- The tilting link of a robot's wrist. It joins the tilt reducer to the tool reducer and encloses the tool reducer's bevel gears in oil.
- Origin: wrist centre; y is the tilt axis, x points to the tool.
- Tilt reducer: face y = 54 mm, 136 mm spigot 18 mm long, 16 M6 on 148 mm.
- Opposite trunnion: face y = −60 mm, 50 mm spigot, six M5 on 62 mm. The fork begins at y = −65 mm, with 65 mm radius round the tilt axis, and runs straight back from there, 130 mm high.
- Tool reducer: face x = 120 mm, 112 mm spigot 18 mm long, 16 M5 on 126 mm.
- Pinion housing: face x = 78 mm, 50 mm spigot, four M5 on 64 mm.
- Behind the tilt axis, the fork begins at 98 mm radius.
- Tilts 119° each way. There a buffer on the fork lies 76 mm from the nose's axis; a degree further, the nose meets it.
- Zeroing: a V notch at x = −58 mm on the trunnion face; a gauge holder (two M4, two 3 mm pins) beside the tool reducer.
- 870 Nm tilting, 610 Nm at the tool.
- Oil fill and drain. 1,000 a year.

Two crossed cylinders follow directly from the four faces: a drum of 88 mm radius round the tilt axis, and a nose of 74 mm radius toward the tool. The drum clears the fork behind it by 10 mm. The nose reaches past y = −65 mm only from x = 90 mm on, and clears the fork's side by 7 mm at full tilt.

The inside is wider than its openings, so the piece is sand-cast on a core, in A356 brought to T6 before machining. The weight hangs at the arm's far end, which rules out iron. The mould parts at y = 0. A gauge pad with sides square to its slanted face would overhang the nose by some 8 mm, and the pattern would not draw without a small outside core. So the pad runs straight down to the parting, with draft, and ends 0.5 mm inside the nose's 74 mm, where the fork's buffer still meets the nose first. This end leaves 3.5 mm of metal on the pad's face beside the nearer M4 thread, 2.4 mm at the thinnest, and one corner of the gauge holder stands 2 mm over it.

The drum's wall is about 9 mm. Where the nose narrows, at x = 81 mm, it is a ring of 58 mm outer and 45 mm inner radius; 870 Nm gives only 9 MPa there. The nose thickens to 18 mm round the tool reducer's bore to hold its M5 threads.

Five sides are milled. Two 6 mm ways let oil reach the tool reducer. One M12 × 1.5 plug at the back fills the housing, and drains it when turned downward, but for some 25 ml: the plug's boss stands 10 mm into the room.

CAD program (build123d, mm):

```python
"""Swing housing."""

import math
from functools import cache
from typing import NamedTuple
from build123d import *

STOCK, DRAFT = 3, 1.5  # on machined faces of castings; degrees
SLIP, TIGHT, LEAD = 0.06, 0.01, 0.8  # play of a pilot; interference of a bearing seat (m5); lead-in chamfer
PITCH = {3: 0.5, 4: 0.7, 5: 0.8, 6: 1, 8: 1.25, 10: 1.5, 12: 1.75, 16: 2, 20: 2.5}
CLEARANCE = {3: 3.4, 4: 4.5, 5: 5.5, 6: 6.6, 8: 9, 10: 11, 12: 13.5, 16: 17.5, 20: 22}
DRILL_POINT = 140
LOBES = (0, 120, 240)
POST_ANGLE = 172
PORT_Z = 506
ARM_R = 92
EAR = (36, -200, 30)
IDLER_FLOOR = 76
CHEEK_FLOOR = 96
CROSS_X = -240
SIGHT_X = -58
SWING_R, SWING_BACK, NOSE_R = 88, -60, 74
A5_FACE, A6_FACE = 82, 148  # output faces of their reducers
TRUNNION_SPIGOT = 50
PINION_FACE = 78
PINION_HOUSING_D, PINION_FLANGE_D, PINION_FLANGE_T = 50, 76, 6
GAUGE_L, GAUGE_W, GAUGE_T = 40, 20, 8
GAUGE_PIN, GAUGE_PIN_LENGTH = 3, 10
NOTCH_DEPTH = 2
A1_GAUGE_R = 280
A2_GAUGE_R = 185
GAUGE_EAR_Y = -177
A4_GAUGE_Z = 27
A6_GAUGE_TURN = -140
A6_GAUGE_TILT = 20


def level(z, x=0, y=0, way=1):
    return Plane((x, y, z), x_dir=(1, 0, 0), z_dir=(0, 0, way)).location


def across(y, x=0, z=0, way=1):
    return Plane((x, y, z), x_dir=(1, 0, 0), z_dir=(0, way, 0)).location


def along(x, y=0, z=0, way=1):
    return Plane((x, y, z), x_dir=(0, 1, 0), z_dir=(way, 0, 0)).location


def under(z):
    return level(z, way=-1)


def turn(angle):
    return Rot(0, 0, angle)


def polar(r, angle):
    return r * math.cos(math.radians(angle)), r * math.sin(math.radians(angle))


def circle_of(d, count, start=0):
    return tuple(polar(d / 2, start + 360 * k / count) for k in range(count))


def groups_of(r, *angles):
    """Three equal groups of holes, one over each post of a reducer's carrier."""
    return tuple(polar(r, lobe + a) for lobe in LOBES for a in angles)


def rounded_box(x0, x1, y0, y1, r):
    return [(x1 - r, y0 + r, r), (x1 - r, y1 - r, r), (x0 + r, y1 - r, r), (x0 + r, y0 + r, r)]


CENTRE = ((0, 0),)
HERE = Location()
SIDE = across(0, way=-1)  # the side view: its x is x, its y is z, its z is -y


class Seat(NamedTuple):
    """A round machined face or bore: its floor lies at `at`; `core` is the diameter that is open before."""
    name: str
    at: Location
    d: float
    height: float
    core: float = 0
    fit: bool = False


class Flat(NamedTuple):
    """A machined pad, w along x and h along y."""
    name: str
    at: Location
    w: float
    h: float
    height: float
    corner: float = 6


class Notch(NamedTuple):
    """A 90 degree V groove along x, down from `at`."""
    name: str
    at: Location
    length: float


class Holes(NamedTuple):
    """Holes down from `at`; kind is drill, ream, tap or spot (flat bottom)."""
    name: str
    at: Location
    points: tuple
    d: float
    depth: float
    kind: str = "drill"
    fine: float = 0

    @property
    def pitch(self):
        return self.fine or PITCH[self.d]

    @property
    def drilled(self):
        """Diameter and depth of the drill."""
        if self.kind == "tap":
            return round(self.d - self.pitch, 1), self.depth + 2 * self.pitch
        return (self.d - 0.25, self.depth + 1) if self.kind == "ream" else (self.d, self.depth)


class Bolts(NamedTuple):
    """A set of screws: their heads bear at `at`, and they pass `grip` before their thread."""
    name: str
    at: Location
    points: tuple
    size: int
    length: int
    grip: float
    standard: str = "ISO4762"

    def on(self, place):
        return self._replace(at=place * self.at)

    def clear(self):
        return Holes(self.name, self.at, self.points, CLEARANCE[self.size], self.grip + 0.5)

    def clear_from_behind(self):
        return Holes(self.name, self.at * under(-self.grip), tuple((x, -y) for x, y in self.points), CLEARANCE[self.size], self.grip + STOCK + 1)

    def sunk(self, d, depth):
        return Holes(self.name, self.at * level(depth), self.points, d, depth, "spot")

    def tapped(self, depth=0):
        return Holes(self.name, self.at * level(-self.grip), self.points, self.size, depth or self.length - self.grip + 2 * PITCH[self.size], "tap")

    def places(self, z=0):
        return [self.at * Pos(x, y, z) for x, y in self.points]


class Dowel(NamedTuple):
    """A pin that clocks a piloted joint: pressed in under the face at `at`, it stands half out of it."""
    at: Location
    d: int
    length: int

    def on(self, place):
        return self._replace(at=place * self.at)

    def seat(self):
        return Holes("dowel seat", self.at, CENTRE, self.d, self.length / 2 + 1, "ream")

    def slot(self):
        """Its length lies along x, toward the pilot."""
        depth = self.length / 2 + 0.5
        return Flat("dowel slot", self.at * under(depth), self.d + 1, self.d + TIGHT, depth, self.d / 2 - 1)

    def through(self, wall):
        return Holes("dowel socket", self.at * level(wall), CENTRE, self.d, wall + 1, "ream")


class Reducer(NamedTuple):
    """A two-stage cycloidal unit, along z from its carrier's face."""
    label: str
    kg: float
    ratio: int
    hub: float
    race: float  # radial height of the main bearings
    neck: tuple  # diameter, start
    flange: tuple  # diameter, from, to
    spigot: tuple  # diameter, end
    stack: float  # length of the carrier
    spur: float  # end of the first stage
    crank: tuple  # radius of the three cranks, their diameter
    pinion: float
    dowel: int
    case_bolts: Bolts
    carrier_bolts: tuple


BEND = Reducer("cycloidal reducer 410 Nm 105:1", 5.5, -105, 112, 6, (134, 5), (159, 12, 28), (136, 46), 46, 55, (31, 13), 22, 6,
               Bolts("A5 case screws", under(12), circle_of(148, 16, 11.25), 6, 30, 16),
               (Bolts("outer carrier screws", under(A5_FACE - CHEEK_FLOOR), groups_of(43, -26, 0, 26), 8, 25, CHEEK_FLOOR - A5_FACE),
                Bolts("inner carrier screws", under(A5_FACE - CHEEK_FLOOR), groups_of(31, -16, 16), 6, 25, CHEEK_FLOOR - A5_FACE)))
TWIST = Reducer("cycloidal reducer 245 Nm 81:1", 3.8, 81, 94, 5, (112, 5), (146, 12, 28), (112, 46), 46, 55, (27, 11), 22, 6,
                Bolts("A6 case screws", under(12), circle_of(126, 16, 11.25), 5, 25, 16),
                (Bolts("flange screws", under(-14), groups_of(39, -20, 0, 20), 6, 25, 14),))
A5_GEAR = across(A5_FACE, way=-1)
A6_GEAR = along(A6_FACE, way=-1)
CROSS = across(0, CROSS_X, way=-1)
TRUNNIONS = (CROSS * level(-SWING_BACK), SIDE * level(-SWING_BACK))
GAUGES = {"A1": turn(POST_ANGLE) * level(PORT_Z - 8, A1_GAUGE_R) * turn(90), "A2": across(GAUGE_EAR_Y, -A2_GAUGE_R, way=-1) * turn(90), "A3": across(-74, EAR[0], EAR[1] + 13) * turn(-10),
          "A4": along(ARM_R - 2.5, z=A4_GAUGE_Z), "A5": SIDE * level(IDLER_FLOOR, SIGHT_X), "A6": Rot(A6_GAUGE_TURN, 0, 0) * level(NOSE_R + 4, 108) * Rot(0, -A6_GAUGE_TILT, 0) * turn(-90)}
GAUGE_BOLTS = Bolts("gauge screws", level(GAUGE_T), ((-14, 0), (14, 0)), 4, 14, GAUGE_T)
GAUGE_PINS = [Dowel(Pos(way * 8, -way * 6), GAUGE_PIN, GAUGE_PIN_LENGTH) for way in (1, -1)]  # a round pin and a diamond pin
TRUNNION_BOLTS = Bolts("trunnion screws", level(10), circle_of(62, 6, 30), 5, 20, 10)
PINION_HOUSING_BOLTS = Bolts("pinion housing screws", level(PINION_FACE + PINION_FLANGE_T), circle_of(64, 4, 45), 5, 16, PINION_FLANGE_T)


def outline(circles, inset=0):
    """The line that runs anticlockwise round circles (x, y, r) like a belt; a negative radius is a hollow."""
    circles = [(x, y, r - inset) for x, y, r in circles]
    following = circles[1:] + circles[:1]
    normals = [math.atan2(b[1] - a[1], b[0] - a[0]) - math.acos((a[2] - b[2]) / math.dist(a[:2], b[:2])) for a, b in zip(circles, following)]
    point = lambda c, a: (c[0] + c[2] * math.cos(a), c[1] + c[2] * math.sin(a), 0)
    edges = []
    for k, (circle, after) in enumerate(zip(circles, following)):
        start, end = normals[k - 1], normals[k]
        sweep = (end - start) % math.tau if circle[2] > 0 else -((start - end) % math.tau)
        edges += [Edge.make_three_point_arc(point(circle, start), point(circle, start + sweep / 2), point(circle, end)), Edge.make_line(point(circle, end), point(after, end))]
    return Wire(edges)


def profile(points, plane=Plane.XY):
    """A sketch through corners (u, v), or (u, v, radius) where they are rounded."""
    with BuildSketch(plane) as sketch:
        with BuildLine():
            Polyline(*[p[:2] for p in points], close=True)
        make_face()
        for u, v, radius in (p for p in points if len(p) == 3):
            fillet(sketch.vertices().sort_by_distance((u, v, 0))[0], radius)
    return sketch.sketch


def turned(points, at=HERE):
    """A body of revolution about z through corners (r, z)."""
    with BuildPart() as body:
        revolve(profile(points, Plane.XZ), Axis.Z)
    return at * body.part.solid()


def ring(bore, d, z0, z1, at=HERE):
    return turned([(bore / 2, z0), (d / 2, z0), (d / 2, z1), (bore / 2, z1)], at)


def prism(shape, z0, z1, at=HERE):
    face = Face(outline(shape)) if isinstance(shape, list) else shape.face()
    return at * Pos(0, 0, z0) * Solid.extrude(face, (0, 0, z1 - z0))


def boss(circles, height, edge=0, at=HERE, draft=DRAFT):
    """A drafted pad with a rounded top edge, on one circle or on the outline round several."""
    with BuildPart() as pad:
        if len(circles) == 1:
            with BuildSketch(), Locations(circles[0][:2]):
                Circle(circles[0][2])
            extrude(amount=height, taper=draft)
        else:
            extrude(Face(outline(circles)), height, dir=(0, 0, 1), taper=draft)
        if edge:
            fillet(pad.faces().sort_by(Axis.Z)[-1].edges(), edge)
    return at * pad.part.solid()


def chips(cut):
    """The solids that one cut takes away."""
    if isinstance(cut, Flat):
        return [prism(rounded_box(-cut.w / 2, cut.w / 2, -cut.h / 2, cut.h / 2, cut.corner), 0, cut.height, cut.at)]
    if isinstance(cut, Notch):
        vee = [(0, -NOTCH_DEPTH), (NOTCH_DEPTH + 1, 1), (-NOTCH_DEPTH - 1, 1)]
        end = Pos(cut.length / 2, 0) * turn(-90) * Solid.revolve(profile([*vee[:2], (0, 1)], Plane.XZ).face(), 180, Axis.Z)
        return [cut.at * prism(profile(vee), -cut.length / 2, cut.length / 2, along(0)).fuse(end, turn(180) * end, glue=True)]
    if isinstance(cut, Seat):
        r, h = cut.d / 2, cut.height
        mouth = [(r, h - LEAD), (r + LEAD, h)] if cut.fit else [(r, h)]
        return [turned([(0, 0), (r, 0), *mouth, (0, h)], cut.at)]
    d, depth = cut.drilled
    tip = 0 if cut.kind == "spot" else d / 2 / math.tan(math.radians(DRILL_POINT / 2))
    step = [(d / 2, -cut.depth), (cut.d / 2, -cut.depth)] if d < cut.d else []
    hole = turned([(0, -depth - tip), (d / 2, -depth), *step, (cut.d / 2, 0), (0, 0)])
    return [cut.at * Pos(x, y) * hole for x, y in cut.points]


def machine(*cuts):
    """Takes seats, flats and notches, and then the holes, out of the piece that is being built."""
    for drilled in (False, True):
        solids = [solid for cut in cuts if isinstance(cut, Holes) == drilled for solid in chips(cut)]
        if solids:
            add(solids, mode=Mode.SUBTRACT)


def gauge_holes(axis):
    return [GAUGE_BOLTS.on(GAUGES[axis]).tapped(), *[pin.on(GAUGES[axis]).seat() for pin in GAUGE_PINS]]


def gauge_cuts(axis):
    return [Flat(f"{axis} gauge pad", GAUGES[axis], GAUGE_L + 12, GAUGE_W + 4, 4), *gauge_holes(axis)]


SWING_FACE, NOSE_FACE = A5_FACE - BEND.flange[2], A6_FACE - TWIST.flange[2]
SWING_PLUG = along(-SWING_R + 6, way=-1)
PINION_OIL_WAYS = Holes("oil ways", level(PINION_FACE), circle_of(64, 2, 90), 6, 26)  # from the swing's chamber to the A6 reducer


@cache
def swing_skin():
    with BuildPart() as skin:
        add(turned([(0, SWING_BACK - STOCK), (SWING_R - 3, SWING_BACK - STOCK, 18), (SWING_R, 0), (SWING_R - 2, SWING_FACE + STOCK), (0, SWING_FACE + STOCK)], across(0) * turn(180)))
        add(turned([(0, 30), (50, 30), (54, 76, 20), (NOSE_R, 102, 10), (NOSE_R, NOSE_FACE + STOCK), (0, NOSE_FACE + STOCK)], along(0) * turn(90)))
        # the A6 gauge pad: it runs straight down to the parting, so the pattern draws, and stays within the nose's radius there
        add(prism(rounded_box(-60, 22, -30, 10, 5), -30, 2, GAUGES["A6"]) & boss(rounded_box(97, NOSE_FACE + 2, 30, NOSE_R - 0.5, 5), 80, 0, across(0)))
    return skin.part


@cache
def swing_room():
    bore = BEND.spigot[0] / 2 - STOCK
    with BuildPart() as room:
        add(turned([(0, -80), (20, -80), (20, -42), (38, -42, 3), (42, -52, 3), (77, -52, 12), (79, 14, 6), (bore, 24, 4), (bore, 80), (0, 80)], across(0) * turn(90)))
        add([turned([(0, 54), (40, 54), (58, 72), (58, 100), (0, 100)], along(0)), ring(0, 30, -14, 10, SWING_PLUG)], mode=Mode.SUBTRACT)
        add(turned([(0, 40), (21, 40), (21, PINION_FACE + STOCK), (45, PINION_FACE + STOCK, 3), (47, 99), (TWIST.spigot[0] / 2 - STOCK, 100), (TWIST.spigot[0] / 2 - STOCK, 140), (0, 140)], along(0)))
    return room.part


SWING_CUTS = [Seat("A5 case face", across(SWING_FACE), 2 * SWING_R + 4, 14, 130), Seat("A5 case bore", across(SWING_FACE - 20), BEND.spigot[0] + SLIP, 20, 130, True), BEND.case_bolts.on(A5_GEAR).tapped(),
              Seat("trunnion face", TRUNNIONS[1], 2 * SWING_R + 4, 8, 40), Seat("trunnion bore", TRUNNIONS[1] * level(-20), TRUNNION_SPIGOT, 20, 40, True), TRUNNION_BOLTS.on(TRUNNIONS[1]).tapped(),
              Seat("A6 case face", along(NOSE_FACE), 2 * NOSE_R + 20, STOCK + 1, 106), Seat("A6 case bore", along(NOSE_FACE - 19), TWIST.spigot[0] + SLIP, 19, 106, True), TWIST.case_bolts.on(A6_GEAR).tapped(),
              Seat("pinion housing face", along(PINION_FACE), PINION_FLANGE_D + 4, STOCK + 1, 42), Seat("pinion housing bore", along(52), PINION_HOUSING_D, PINION_FACE - 52, 42, True),
              PINION_HOUSING_BOLTS.on(along(0)).tapped(), PINION_OIL_WAYS._replace(at=along(PINION_FACE)), Notch("A5 zero notch", TRUNNIONS[1] * Pos(SIGHT_X, 0), 8),
              Holes("oil plug face", SWING_PLUG * level(7), CENTRE, 20, 7, "spot"), Holes("oil plug", SWING_PLUG, CENTRE, 12, 18, "tap", 1.5), *gauge_cuts("A6")]

with BuildPart() as swing:
    add(swing_skin())
    add(swing_room(), mode=Mode.SUBTRACT)
    machine(*SWING_CUTS)

result = swing.part
```
